- The body of a toy robot: a burger box whose lid is the mouth. A child folds it without glue.
- Datum: middle of the wheel axle.
- It rests on two sticky pads, 10 by 40 mm, centred 24.5 mm each side and 36 mm behind, tops 7.5 mm up.
- A chassis 34 mm wide stands up through it, from 13.5 mm ahead to 65 mm behind. On it rocks a flap 36 mm wide, which reaches 15 mm ahead; the box goes on over both.
- The wheels' inner faces are 133 mm apart.
- A stick under the lid moves from 2 mm ahead and 92 mm up to 19 mm behind and 101 mm up. It only pushes; the lid must fall back by itself.
- The mouth must open and close by at least 15 mm.
- A wire coil 11.6 mm across stands up through the lid near its rear.
- Two 22 mm stick-on eyes go on the front.
- Lightness matters.
- 50,000 a year.

Light and folded by a child means card: 0.5 mm, with tray and lid as one blank cut and creased on a steel-rule die. Corner tabs lock into slits, so nothing is glued. Floor and lid top are 92 mm square. With flared walls the lid grows to about 118 mm, inside the 133 mm between the wheels.

The floor has a cut-out 37 mm wide, which clears the 34 mm chassis and, by 0.5 mm a side, its 36 mm flap, and leaves card on both sides for the pads. A slot of 15 by 21.5 mm in the lid lets the coil through.

The hinge needs the most care, because the lid has only its weight, about 5.8 N mm, to bring it down. I cut the hinge through except for three lands 4 mm wide, scored twice. At an estimated 0.45 N mm a degree they take 2.3 N mm at 5 degrees from rest. The stick turns the lid about 10 degrees; 110 mm from the hinge, that is 19 mm at the mouth.

CAD program (CadQuery, mm):

```python
"""Box. Origin: middle of the floor's underside, 24.5 mm behind the middle of the axle and 7.5 mm above it; y to the rear, z up."""

from math import acos, atan, cos, degrees, radians, sin, tan
import cadquery as cq


class Shell:
    def __init__(self, front_flare, side_flare, rear_flare, rear_depth, front_lock, rear_lock):
        self.front_flare, self.side_flare, self.rear_flare = front_flare, side_flare, rear_flare
        self.rear_depth, self.front_lock, self.rear_lock = rear_depth, front_lock, rear_lock


CARD_T, CREASE_R = 0.5, 0.5
BOX_W = 92
LID_OPEN = 16.8
TRAY = Shell(14, 12, 16, 36.5, (8, 18, 26), (11, 23, 27))  # a lock: its slit's two ends, and the end of its flap
LID = Shell(8, 14, 16, 33.5, (11, 25, 36), (12, 25, 29))
TRAY_FRONT_DEPTH, TRAY_SIDE_DEPTH = 22, 30.5
SHOULDER_DEPTH, TONGUE_DEPTH, TONGUE_ROOT, TONGUE_TIP = 37, 56.5, 48, 39.5
SKIRT_FRONT_DEPTH, SKIRT_REAR_DEPTH, SKIRT_KNEE = 53.5, 50, 37
LOCK_FLAP_W, LOCK_SLIT_W, LOCK_TAB_W, LOCK_LAND = 5.2, 2, 7, 3.5
FLOOR_CUT_W, FLOOR_CUT_FROM, LID_SLOT_W, LID_SLOT_L = 37, 6, 15, 21.5
LANDS, LAND_W, LAND_R = (-46, 0, 46), 4, 11


def mirrored(half):
    return half + [(-x, y) for x, y in reversed(half)]


class Panel:
    def __init__(self, outline, place, creases, angle, radius, root):
        self.outline, self.place, self.creases = outline, place, creases
        self.angle, self.radius, self.root = angle, radius, root

    def moved(self, loc):
        return Panel(self.outline, loc * self.place, self.creases, self.angle, self.radius, loc * self.root)


def setback(angle, radius=CREASE_R):
    return (radius + CARD_T) * tan(radians(angle) / 2)


def folded(angle, radius):
    return cq.Location((0, 0, radius + CARD_T), (1, 0, 0), angle) * cq.Location((0, 0, -radius - CARD_T))


def flange(parent, at, heading, angle, creases, outline, radius=CREASE_R):
    root = parent.place * cq.Location((*at, 0), (0, 0, 1), heading)
    return Panel(outline, root * folded(angle, radius), creases, angle, radius, root)


class Corner:
    """The edge that a wall turns to the corner with its neighbour, set back to leave room for the lock."""

    def __init__(self, flare, other):
        self.flare, self.rake = flare, atan(tan(radians(other)) * cos(radians(flare)))
        self.angle = degrees(acos(sin(radians(flare)) * sin(radians(other))))
        self.inset = (CARD_T + 0.05) / sin(radians(self.angle)) + setback(self.angle)

    def at(self, depth, less=0.0):
        return BOX_W / 2 + depth * tan(self.rake) - self.inset / cos(self.rake) - less, depth - setback(90 - self.flare)

    def foot(self):
        return self.at(setback(90 - self.flare))

    def lock(self, wall, side, creases, outline):
        """A flap or tab on the wall's right (side 1) or left edge; its x runs along the corner from the box's edge."""
        x, y = self.at(self.inset * sin(self.rake))
        return flange(wall, (side * x, y), -side * (90 + degrees(self.rake)), self.angle, [sorted((-side * a, -side * b)) for a, b in creases], [(-side * u, v) for u, v in outline])


def shell_panels(shell, ends, sides, cut):
    """Floor or top with its four walls (front toward -y), their corner locks and a cut-out that runs to the rear crease."""
    x, front, rear = (BOX_W / 2 - setback(90 - flare) for flare in (shell.side_flare, shell.front_flare, shell.rear_flare))
    base = Panel(mirrored([(x, -front), (x, rear), (cut[0] / 2, rear), (cut[0] / 2, cut[1])]), cq.Location(), [], 0, 0, cq.Location())
    panels, walls = [base], {}
    locks = {-1: (shell.front_flare, shell.front_lock), 1: (shell.rear_flare, shell.rear_lock)}
    for end, (flare, (slit0, slit1, _)) in locks.items():
        edge = Corner(flare, shell.side_flare)
        reach = edge.foot()[0]
        creases = [(-reach, -cut[0] / 2), (cut[0] / 2, reach)] if end > 0 else [(-reach, reach)]
        walls[end] = flange(base, (0, rear if end > 0 else -front), 90 - 90 * end, 90 - flare, creases, mirrored([edge.foot(), *ends[end](edge)]))
        neck = (slit0 + 0.6, slit1 - 0.6)
        tab = [(neck[0], 0), (neck[0] + 0.4, 2.5), (slit1 - 1, LOCK_TAB_W), (slit1 + 1.5, LOCK_TAB_W - 1), (slit1 + 1.5, 3), (neck[1], 2.5), (neck[1], 0)]
        panels += [walls[end], *(edge.lock(walls[end], s, [neck], tab) for s in (-1, 1))]
    edges = {end: Corner(shell.side_flare, flare) for end, (flare, _) in locks.items()}
    for s in (-1, 1):
        outline = [(-s * end * u, v) for end in (-1, 1) for u, v in [edges[end].foot(), *sides[end](edges[end])][::-end]]
        wall = flange(base, (s * x, 0), -90 * s, 90 - shell.side_flare, [sorted((outline[0][0], outline[-1][0]))], outline)
        panels.append(wall)
        for end, (_, (slit0, slit1, stop)) in locks.items():
            start = slit0 - LOCK_LAND
            flap = [(start, 0), (start, LOCK_SLIT_W), (slit0 - 0.5, LOCK_FLAP_W), (stop - 1, LOCK_FLAP_W), (stop, LOCK_FLAP_W - 1), (stop, 0), (slit1, 0), (slit1, LOCK_SLIT_W), (slit0, LOCK_SLIT_W), (slit0, 0)]
            panels.append(edges[end].lock(wall, -s * end, [(start, slit0), (slit1, stop)], flap))
    return panels, walls[1]


MOUTH_FOLD = TRAY.rear_flare + LID.rear_flare - LID_OPEN
LAND_SETBACK = setback(MOUTH_FOLD, LAND_R)
TRAY_PANELS, TRAY_REAR = shell_panels(
    TRAY,
    {-1: lambda e: [e.at(TRAY_FRONT_DEPTH - 1), e.at(TRAY_FRONT_DEPTH, 5)], 1: lambda e: [e.at(TRAY.rear_depth - LAND_SETBACK)]},
    {-1: lambda e: [e.at(TRAY_SIDE_DEPTH - 2), e.at(TRAY_SIDE_DEPTH, 1.5)], 1: lambda e: [e.at(TRAY_SIDE_DEPTH - 3), e.at(TRAY_SIDE_DEPTH - 2, 12)]},
    (FLOOR_CUT_W, FLOOR_CUT_FROM - BOX_W / 2))
LID_PANELS, LID_REAR = shell_panels(
    LID,
    {-1: lambda e: [e.at(SHOULDER_DEPTH), (TONGUE_ROOT, e.at(SHOULDER_DEPTH + 0.5)[1]), (TONGUE_TIP + 0.7, e.at(TONGUE_DEPTH - 1.5)[1]), (TONGUE_TIP - 1.5, e.at(TONGUE_DEPTH)[1])],
     1: lambda e: [e.at(LID.rear_depth - LAND_SETBACK)]},
    {-1: lambda e: [e.at(SKIRT_FRONT_DEPTH - 1.5), e.at(SKIRT_FRONT_DEPTH, 1.8)], 1: lambda e: [e.at(SKIRT_KNEE), e.at(SKIRT_REAR_DEPTH - 1.5, 3.5), e.at(SKIRT_REAR_DEPTH, 6)]},
    (LID_SLOT_W, BOX_W / 2 - LID_SLOT_L))
TRAY_EDGE, LID_EDGE = (shell.rear_depth - LAND_SETBACK - setback(90 - shell.rear_flare) for shell in (TRAY, LID))
MOUTH_HINGE = flange(TRAY_REAR, (0, TRAY_EDGE), 0, MOUTH_FOLD, [(x - LAND_W / 2, x + LAND_W / 2) for x in LANDS], [], LAND_R)
LID_PLACE = MOUTH_HINGE.place * cq.Location((0, LID_EDGE, 0), (0, 0, 1), 180) * LID_REAR.place.inverse
BOX_PANELS = [*TRAY_PANELS, *(panel.moved(LID_PLACE) for panel in LID_PANELS), MOUTH_HINGE]

sheets = [cq.Workplane("XY").polyline(panel.outline).close().extrude(CARD_T).val().moved(panel.place) for panel in BOX_PANELS if panel.outline]
for panel in BOX_PANELS:
    axis_z = panel.radius + CARD_T
    for a, b in panel.creases:
        crease = (
            cq.Workplane("XZ")
            .polyline([(a, 0), (b, 0), (b, CARD_T), (a, CARD_T)])
            .close()
            .revolve(panel.angle, (0, axis_z), (1, axis_z))
        )
        sheets.append(crease.val().moved(panel.root))
box = cq.Workplane("XY").newObject(sheets).combine()

result = box
```
